A battery rides in an open-topped pouch on the back of a wearable lifting aid, and this flap covers it and holds it in when the wearer bends or falls. All heights are below the line of its two M3 fixing screws, which are 95 mm apart and have 4 mm sleeves: the battery's top is at 20 mm, the pouch wall's rim at 44 mm, and two pairs of 8 mm tool holes to be covered are at 53 and 79 mm, 66 mm apart. The pouch is 120 mm wide and its rear face stands 51.7 mm behind the mounting plate, on which 1 mm of cloth already lies. A 25 mm closing tab is sewn on the centre line from 69 mm down, with a slider at 93 mm. It sees rain, dirt and daily opening with gloves; 1,500 a year.

The flap has to fold each time the battery is changed, so it is one piece of coated nylon, 1 mm thick. It is hot-cut, which seals the edge against fraying.

Flat, it is 121 mm wide and about 154 mm long. It runs down the plate past the screws, out over the battery with 1 mm to spare, and down the pouch's rear face to 98 mm below the screws. That overlaps the wall by 54 mm and covers both pairs of tool holes.

The free end has 56 mm corner radii, which leave no square corners to catch or curl. Even so, the flap is still about 93 mm wide at the lower tool holes. Two 4.2 mm holes, 8 mm from the upper edge, take the screws' sleeves, so a worn flap comes off with a hex key and a screwdriver.

The part in FreeCAD (millimetres):

```python
"""Pouch flap. Heights in the constants are above the floor, with the fixing screws at 779. In the part, Z = 0 is the pouch's
bottom, 125 below the screws' line, and Z points up; X = 0 is the mounting plate's rear face, and X points toward the wearer."""

import math
import FreeCAD as App
import Part
from FreeCAD import Vector

SLEEVE_NUT_HOLE = 4.2
WEB_T = 1
POUCH_ZS = (654, 735)
POUCH_Y = -51.7
FLAP_W, FLAP_ZS, FLAP_SCREWS = 121, (681, 760.5, 787), (47.5, 779)

HALF_WEB = WEB_T / 2


def pouch_flap():
    tip, top, head = (z - POUCH_ZS[0] for z in FLAP_ZS)
    y0, y1 = -1.5 * WEB_T, POUCH_Y - HALF_WEB

    def point(x, z):
        return Vector(x, -FLAP_W / 2, z)

    def side(d):
        """One side of the strip in its side view, d from the strip's middle, from the head to the tip."""
        r0, r1 = 2 + d, 4 - d
        c = math.sqrt(0.5)
        a, b = point(y0 + d, head), point(y0 + d, top + 2)
        m0 = point(y0 - 2 + r0 * c, top + 2 - r0 * c)
        e, f = point(y0 - 2, top - d), point(y1 + 4, top - d)
        m1 = point(y1 + 4 - r1 * c, top - 4 + r1 * c)
        g, h = point(y1 + d, top - 4), point(y1 + d, tip)
        return [
            Part.LineSegment(a, b).toShape(),
            Part.Arc(b, m0, e).toShape(),
            Part.LineSegment(e, f).toShape(),
            Part.Arc(f, m1, g).toShape(),
            Part.LineSegment(g, h).toShape(),
        ]

    tip_end = Part.LineSegment(point(y1 + HALF_WEB, tip), point(y1 - HALF_WEB, tip)).toShape()
    head_end = Part.LineSegment(point(y0 - HALF_WEB, head), point(y0 + HALF_WEB, head)).toShape()
    profile = Part.Wire(side(HALF_WEB) + [tip_end] + side(-HALF_WEB)[::-1] + [head_end])
    flap = Part.Face(profile).extrude(Vector(0, FLAP_W, 0))

    for z, r in ((head, 6), (tip, 56)):
        corners = [
            e for e in flap.Edges
            if abs(e.CenterOfMass.z - z) < 1e-3 and abs(abs(e.CenterOfMass.y) - FLAP_W / 2) < 1e-3
        ]
        flap = flap.makeFillet(r, corners)

    for s in (-1, 1):
        centre = Vector(y0 - WEB_T, s * FLAP_SCREWS[0], FLAP_SCREWS[1] - POUCH_ZS[0])
        flap = flap.cut(Part.makeCylinder(SLEEVE_NUT_HOLE / 2, 2 * WEB_T, centre, Vector(1, 0, 0)))
    return flap


result = pouch_flap()
Part.show(result)
```
